- First gear on a small toy motor: 8,000 rpm, 0.25 mN m at stall.
- Drives a nylon gear of 34 teeth, module 0.3, 20 degrees, profile shift -0.3, at 6.3 mm centres. Reduction 4.25:1.
- Along the shaft, from the toy's middle plane: the driven gear's teeth lie from 0.6 to 2.1 mm; the motor's boss begins at 3.5 mm.
- A second motor faces this one as a mirror image, so nothing may cross the middle plane, moulding marks of up to 0.5 mm included.
- Motor shaft: 1 mm, knurled, and its length past the boss can be chosen. The gear must not slip or creep along it.
- Greased, indoors, must run quietly; 400,000 a year.

A ratio of 4.25 against 34 teeth means 8 teeth. So few would be deeply undercut, so the profile is shifted outward by 0.3, which matches the mating gear's -0.3 and thickens the teeth. The roots are round.

At stall the teeth carry only 0.25 / 1.2 = 0.2 N, so moulded PA6 is ample, and it runs quietly in grease.

The root is 1.83 mm across and the bore 0.98 mm, which leaves 0.42 mm of wall under the teeth. The 0.02 mm of interference, with the shaft's knurl, holds it. A lead-in 0.3 mm long starts the shaft straight.

The bore is blind, with a 0.6 mm floor. The shaft stops on it, so pressing sets the position without a gauge. The closed end also gives the gate a place. At 2.7 mm long the pinion starts 0.55 mm from the middle plane, clear of its twin's gate mark, covers the driven teeth and ends 0.25 mm short of the motor's boss.

CAD program (build123d, mm):

```python
"""Motor pinion. Its closed end lies on z = 0, which is 0.55 mm from the toy's middle plane; z points to the motor."""

import math
from build123d import *

LEFT, RIGHT = 1, -1
BOTH = (LEFT, RIGHT)
KNURLED = 0.02
LEAD, BORE_LEAD = 0.3, 0.2  # lead-ins: their length, and how much a small bore opens a side
MODULE = 0.3
PINION_TEETH = 8
SHIFT = 0.3
BACKLASH = (0.025, 0.075)
PINION_L = 2.7
PINION_FLOOR = 0.6
MOTOR_SHAFT = 1


def turned(points, place=Location()):
    """A round body from its outline, (radius, height), closed along the axis."""
    with BuildPart() as body:
        with BuildSketch(Plane.XZ):
            with BuildLine():
                Polyline(*[(0, points[0][1])] * bool(points[0][0]), *points, *[(0, points[-1][1])] * bool(points[-1][0]), close=True)
            make_face()
        revolve(axis=Axis.Z)
    return place * body.part


def gear_outline(teeth):
    """Involute teeth of 20 degrees, with round roots. A pinion has a tooth on its x axis, a gear a gap."""
    pinion = teeth == PINION_TEETH
    shift, pitch = SHIFT if pinion else -SHIFT, MODULE * teeth / 2
    angle = math.radians(20)
    base, root, tip = pitch * math.cos(angle), pitch - MODULE * (1.25 - shift), pitch + MODULE * (shift + (0.9 if pinion else 1))
    involute = lambda r: math.tan(a := math.acos(min(base / r, 1))) - a
    half = lambda r: (MODULE * (math.pi / 2 + 2 * shift * math.tan(angle)) - BACKLASH[not pinion]) / (2 * pitch) + involute(pitch) - involute(r)
    foot = root + 0.35 * MODULE
    radii = (base, (base + tip) / 2, tip)
    with BuildSketch() as outline:
        with BuildLine():
            for k in range(teeth):
                middle = 2 * math.pi * (k + (0 if pinion else 0.5)) / teeth
                at = lambda r, a: (r * math.cos(middle + a), r * math.sin(middle + a))
                for way in BOTH:
                    Line(at(foot, way * half(base)), at(base, way * half(base)))
                    ThreePointArc(*[at(r, way * half(r)) for r in radii])
                Line(at(tip, -half(tip)), at(tip, half(tip)))
                ThreePointArc(at(foot, half(base)), at(root, math.pi / teeth), at(foot, 2 * math.pi / teeth - half(base)))
        make_face()
    return outline.sketch


def gear_bore(d, stop, mouth):
    """A bore along z, with a lead-in at its mouth."""
    return turned([(d / 2, stop), (d / 2, mouth + math.copysign(LEAD, stop - mouth)), (d / 2 + BORE_LEAD, mouth)])


with BuildPart() as pinion:
    extrude(gear_outline(PINION_TEETH), amount=PINION_L)
    add(gear_bore(MOTOR_SHAFT - KNURLED, PINION_FLOOR, PINION_L), mode=Mode.SUBTRACT)

result = pinion.part
```
